Operators push paper board against a stop along the inner edge of each glue table, so that every piece lies in the same place. That stop is your part.

Datum: middle of its length, on the table's top. The table has M4 threads, 10 mm deep, at 0, ±148 and ±296 mm along a line 6 mm from its edge. A second stop crosses at the rear, with its face 312 mm from the datum; the table's front edge is 312 mm the other way. The spray nozzle comes down to 37 mm above the table, and passes overhead. Forces are those of a hand. Glue is scraped and wiped off. Two on each machine, so 400 a year.

A straight edge is all that the board needs, and drawn flat bar already has one. I take 12 x 8 mm aluminium, saw it to 622 mm and drill it; it can stay bare, as aluminium doesn't rust.

At 12 mm wide the bar is centred on the line of threads, and its outer face is flush with the table's edge. At 8 mm high it stops thick board as well as thin. M4 x 16 screws reach 8 mm into the table, and their heads stand 4 mm above the bar. That makes 12 mm in all, which leaves 25 mm under the lowest nozzle.

The length leaves 1 mm to the rear stop and 1 mm to the table's front edge, so saw tolerance never makes the two stops collide. Five 4.5 mm holes let the bar be set straight before the screws are tightened.

The model, in CadQuery:

```python
"""Side fence."""

import cadquery as cq


def row(count, pitch, middle=0):
    return [middle + pitch * (k - (count - 1) / 2) for k in range(count)]


CLEAR = {3: 3.4, 4: 4.5, 5: 5.5, 6: 6.6, 8: 9}
TABLE_Y = (-225, 411)
FENCE_W, FENCE_H = 12, 8
SIDE_FENCE_L, SIDE_FENCE_SCREWS = TABLE_Y[1] - TABLE_Y[0] - FENCE_W - 2, row(5, 148)

width = FENCE_W
length = SIDE_FENCE_L
height = FENCE_H
holes = SIDE_FENCE_SCREWS

result = (
    cq.Workplane("XY")
    .box(width, length, height, centered=(True, True, False))
    .faces(">Z")
    .workplane(origin=(0, 0, height))
    .pushPoints([(0, y) for y in holes])
    .hole(CLEAR[4])
)
```
